An electrician swings the front of a 400 A fuse switch open and shut by hand. This part is its outer frame, with grip and hinge. Heights run from the fuses' middle, depths from the mounting plate.

- Pivots: 12 mm, flattened at the rear to 8 mm, from 92.7 to 99.2 mm either side. Their axis is 108 mm down, 73 mm out.
- Motion: 60°. Only near there may the frame lift off, upward.
- Base: its rim, 88 mm out and 2.5 mm thick, takes the closed frame. The hinge hooks enter through slots in it, from 93.5 to 100.2 mm either side and 44 to 77 mm down. A lip on the rim, from 100.4 to 101.9 mm either side and up to 95 mm out, stands inside the frame's walls from 87 mm down to 111.5 mm up.
- Fuse carrier: 3.9 mm holes at ±94.5 mm, 41 mm down and 62 mm up. Its front face there is 106.5 mm out. Its deck behind the window is ±89.5 mm, from 86.5 mm down to 85.5 mm up.
- Window: ±82.4 mm, from 89 mm down to 73.6 mm up. Its brim, ±87.5 mm and up to 116.3 mm out, reaches under the frame.
- Lock: a slider behind the crossbar, its front 121.5 mm out. Its 8 × 5.6 mm knob comes through the crossbar and moves 6 mm, between 39.5 and 53.5 mm right of the middle, 82.5 mm up.
- Clamp screws: 7.5 mm key holes at 0 and ±65 mm, 101 mm up, with rims 90.5 mm out. The closed frame covers them.
- Closing moment: 50 N·m, with 400 N of hand force at most.
- Push on the closed grip: 400 N.
- Limits: 235 mm wide, 185 mm out.
- Output: 20,000 a year.

Hand force sets the grip's place. I put it 136 mm up, 244 mm from the pivots, so closing takes 50 / 0.244 = 205 N.

The frame is moulded in flame-retardant PA6-GF30, with 2.5 mm walls and a hollow back. Slides form the hinge hooks in the same piece. Each hook has a 12.3 mm bore and an 8.4 mm neck. The neck passes the pivot only along its flat, which it meets near 60°, and a flared mouth guides it back on.

A 400 N push on the grip becomes 400 × 244 / 217 = 450 N at two heels, 109 mm up. They have about 12 mm² each, so they see 19 MPa. Without them the frame would land no higher than 95 mm up, and the grip's middle would overhang by 41 mm.

The grip is an L, 3 mm thick in front with a 4.4 mm lip. Over the 165 mm between the rails it sees 400 × 165 / 4 / 200 = 82 MPa with free ends and half that with rigid ones. It also bends sideways, so the margin is thin in damp nylon and needs a test.

CAD program (CadQuery, mm):

```python
"""Frame, on its back: x across, y up from the fuses' middle, z out from the mounting plate."""

from math import cos, radians, sin, sqrt, tan
import cadquery as cq

HALF = 104.7
WALL, THIN, DRAFT, PLAY = 2.5, 2, 0.5, 0.3
PILOT = 2.8
BOSS = 7.5
END = 128
RIM = 88
LEDGE = 85.5
BAY_Y = 45
PIVOT = (-108, 73)
PIN_D = 12
PIN_FLAT = 2
OPEN = 60
HOOK_SLOT = (-77, -BAY_Y + 1)
CLAMP_Y = 101
TOP_SEAT = 91
FRAME_Y, FRAME_Z, RAIL_X, GRIP_X, FOOT_Z, FOOT_R = (-93, 148), 94, 82.5, 65, 120.5, 4
BOW_R, BOW_Y, CROWN, CROWN_X, CROWN_R = 3600, 122, 126.5, 97, 55
BAR_Y, BAR_Z, BAR_ROOT = (74, 92.5), 124, 102
HANDLE_Y, HANDLE_Z, HANDLE_WALL, HANDLE_LIP, COMB_PITCH, COMB_TEETH = 126, (113, 127), 3, 4.4, 4.5, 28
GROOVES, CLEATS, STOP_Y = ((99, -90), (104, -90), (109, -90), (114, -90), (119, -10)), (-22, 120), (60, 95)
CLEAT_POCKETS = (((-3.5, 3.5), (97, 102)), ((-3.5, 3.5), (114, 119)), ((-3.5, -1), (104, 112)), ((1, 3.5), (104, 112)))
HANDLE_NOTCH = ((128, 132), (121, 124))
HOOK_X, HUB_R, JAW_END, THROAT_R, NECK_R = (93.8, 99.4), 12.1, -10.5, 38, 60
MOUTH_FLARE, HEEL_X, HEEL_Y = 4, (91.5, 98.5), 109
FRAME_SCREWS = [(x, y) for x in (-94.5, 94.5) for y in (-41, 62)]
LOCK_X = (39.5, 53.5)
LOCK_Y = (79.5, 85.5)
SLIDER_Z = (118.5, BAR_Z - WALL)
DECK_HALF = 89.5
DECK_Y = (-86.5, 85.5)
FLANGE_Z = (103.5, 106.5)
PANE_FOOT = -89
BRIM_Z = 116.3


def about(half, middle=0):
    return middle - half, middle + half


def block(xs, ys, zs, draft=DRAFT):
    """A block from one level to another; it narrows on the way by the draft."""
    return (
        cq.Workplane("XY", origin=(sum(xs) / 2, sum(ys) / 2, zs[0]))
        .rect(abs(xs[1] - xs[0]), abs(ys[1] - ys[0]))
        .extrude(zs[1] - zs[0], taper=draft)
    )


def round_post(x, y, d, zs):
    """A round post from one level to another; it narrows on the way by the draft."""
    height = abs(zs[1] - zs[0])
    way = cq.Vector(0, 0, 1 if zs[1] > zs[0] else -1)
    return cq.Solid.makeCone(d / 2, d / 2 - height * tan(radians(DRAFT)), height, cq.Vector(x, y, zs[0]), way)


def bow(radius):
    """A round section in x and z, swept along the cover's long curve."""
    axis_z = CROWN - BOW_R
    return (
        cq.Workplane("XZ", origin=(0, BOW_Y, 0))
        .moveTo(CROWN_X, CROWN - CROWN_R)
        .circle(radius)
        .revolve(5, (0, axis_z, 0), (1, axis_z, 0))
        .rotate((0, BOW_Y, axis_z), (1, BOW_Y, axis_z), -1)
    )


def frame_body(inset):
    """The right rail, corner, crossbar and handle end as one body; inset by a wall, it is their hollow."""
    zs, top = (FRAME_Z, CROWN + 1), FRAME_Y[1] - inset
    body = (
        block((RAIL_X + inset, HALF - inset), (FRAME_Y[0] + inset, top), zs)
        .union(block((GRIP_X + inset, HALF - inset), (BAR_Y[1] - 6, top), zs))
        .intersect(bow(CROWN_R - inset))
    )

    # the rail's foot slopes and rounds into its face
    foot, front = FRAME_Y[0] + inset, FOOT_Z - inset
    corner = (PANE_FOOT - 0.5 + inset, front)
    body = body.cut(
        cq.Workplane("YZ")
        .polyline([(foot, FRAME_Z + 1), corner, (foot + 12, front + 1.5), (foot - 1, CROWN)])
        .close()
        .extrude(HALF)
        .edges(cq.selectors.NearestToPointSelector((HALF / 2, *corner)))
        .fillet(FOOT_R - inset)
    )

    low = BAR_Y[0] + inset
    body = body.union(
        cq.Workplane("YZ")
        .polyline([(low - 0.3, FRAME_Z), (BAR_ROOT - inset, FRAME_Z), (BAR_Y[1] - 0.7 * inset, BAR_Z - inset), (low, BAR_Z - inset)])
        .close()
        .extrude(RAIL_X + 0.5 + inset)
    )
    if inset:
        body = body.union(block((GRIP_X + inset, CROWN_X - inset), (HANDLE_Y + inset, top), (FRAME_Z, HANDLE_Z[1] - HANDLE_WALL)))
        return body.cut(block((GRIP_X, HEEL_X[1] + 1), about(WALL / 2, HEEL_Y), (CROWN, FRAME_Z)))  # cross rib
    return body.union(block((-1, HALF - 1.5), (HANDLE_Y, top - 0.2), HANDLE_Z))


def swung(y, z):
    """Where a point lies with the cover shut, if it lies at y, z from the pivot with the cover open."""
    c, s = cos(radians(OPEN)), sin(radians(OPEN))
    return PIVOT[0] + y * c + z * s, PIVOT[1] - y * s + z * c


def hinge_hook():
    # Wide open, its lip stops under the base's rim; only near there does its flared mouth slip over the pivot's flat
    y, z = PIVOT
    rim, low, high = LEDGE - z, -PIN_FLAT - PLAY, (PIN_D + PLAY) / 2
    slab = block(HOOK_X, (-END, HOOK_SLOT[1]), (FOOT_Z + 0.5, PIVOT[1] - NECK_R))
    lip = [
        swung(sqrt(THROAT_R**2 - rim**2), rim),
        swung(25, rim),
        swung(0, HUB_R - 0.3),
        swung(JAW_END, 0),
        swung(JAW_END, -8.5),
        swung(6, -18.5),
        swung(sqrt(NECK_R**2 - 18.5**2), -18.5),
    ]
    side = (
        cq.Workplane("YZ")
        .polyline(lip)
        .radiusArc((y + NECK_R, z - 1), -NECK_R)
        .lineTo(y + NECK_R + 0.5, FOOT_Z + 0.5)
        .lineTo(PANE_FOOT + 1, BRIM_Z + 2)
        .lineTo(FRAME_Y[0] + 1, FRAME_Z)
        .lineTo(y + sqrt(THROAT_R**2 - (FRAME_Z - z) ** 2), FRAME_Z)
        .radiusArc(lip[0], THROAT_R)
        .close()
        .extrude(HALF)
        .edges(cq.selectors.NearestToPointSelector((HALF / 2, *lip[0])))
        .fillet(3.5)
    )

    pivot = cq.Plane(origin=(0, y, z), xDir=(0, cos(radians(OPEN)), -sin(radians(OPEN))), normal=(1, 0, 0))
    hub = cq.Workplane(pivot).circle(HUB_R).extrude(HALF)
    bore = cq.Workplane(pivot).circle(high).extrude(HALF)
    mouth = (
        cq.Workplane(pivot)
        .polyline([(0, low), (0, high), (-2, high), (JAW_END - 2, high + MOUTH_FLARE), (JAW_END - 2, low - MOUTH_FLARE), (-high - 0.5, low)])
        .close()
        .extrude(HALF)
    )
    jaw_end = (
        cq.Workplane(pivot)
        .moveTo((JAW_END - 2 * HUB_R) / 2, 0)
        .rect(JAW_END + 2 * HUB_R, 2 * HUB_R)
        .extrude(HALF)
    )
    return slab.intersect(side.union(hub).cut(bore).cut(mouth).cut(jaw_end))


inside = HANDLE_Z[1] - HANDLE_WALL
frame = frame_body(0).cut(frame_body(WALL))
frame = frame.cut(block(about(DECK_HALF + 1), (DECK_Y[0] - 0.5, BAR_Y[0] + 4), (FRAME_Z, BRIM_Z)))  # room for the carrier
frame = frame.cut(block(about(GRIP_X + 0.6), (HANDLE_Y, FRAME_Y[1] + 1), (FRAME_Z, HANDLE_Z[0])))
frame = frame.cut(block(about(GRIP_X + 0.6), (HANDLE_Y + HANDLE_LIP, FRAME_Y[1] + 1), (FRAME_Z, inside)))

tooth = FRAME_Y[1] - HANDLE_Y - 1.4
comb = (
    cq.Workplane("XY", origin=(0, HANDLE_Y + 1 + tooth / 2, inside))
    .rarray(COMB_PITCH, 1, COMB_TEETH, 1)
    .rect(THIN, tooth)
    .extrude(HANDLE_Z[0] + 3 - inside, taper=DRAFT)
)
frame = frame.union(comb)
frame = frame.union(block((0, GRIP_X + WALL - 0.1), (BAR_ROOT - THIN, CLAMP_Y + 4.5), (FRAME_Z, TOP_SEAT + 0.5)))  # lip over the clamp screws' key holes
frame = frame.union(hinge_hook())
frame = frame.union(block((HALF - WALL, HALF), STOP_Y, (FRAME_Z, RIM)))  # lands on the base when shut
frame = frame.union(block(HEEL_X, about(0.9, HEEL_Y), (FRAME_Z, RIM)))  # so does the cross rib's heel, close under the grip

for x, y in FRAME_SCREWS[2:]:  # bosses for the carrier
    root = CROWN - THIN - (BOW_Y - y) ** 2 / (2 * BOW_R)
    frame = frame.union(round_post(x, y, BOSS, (root, FLANGE_Z[1])))
    frame = frame.cut(round_post(x, y, PILOT, (FLANGE_Z[1], root)))

# grooves, and two pocketed cleats
skin = (HALF - 1, HALF)
grooves = block(skin, *HANDLE_NOTCH, draft=0)
for z, start in GROOVES:
    grooves = grooves.union(block(skin, (start, FRAME_Y[1]), about(0.8, z), draft=0))
for y in CLEATS:
    grooves = grooves.cut(block(skin, about(6, y), (FRAME_Z, CROWN), draft=0))
    for (low, high), zs in CLEAT_POCKETS:
        grooves = grooves.union(block(skin, (y + low, y + high), zs, draft=0))
frame = frame.cut(grooves)

# the left half mirrors the right
frame = frame.cut(block((-HALF, 0), (-END, FRAME_Y[1] + 1), (0, END), draft=0))
frame = frame.mirror("YZ", union=True)
frame = frame.cut(block(LOCK_X, LOCK_Y, (SLIDER_Z[1], BAR_Z), draft=0).edges("|Z").fillet(1))

result = frame
```
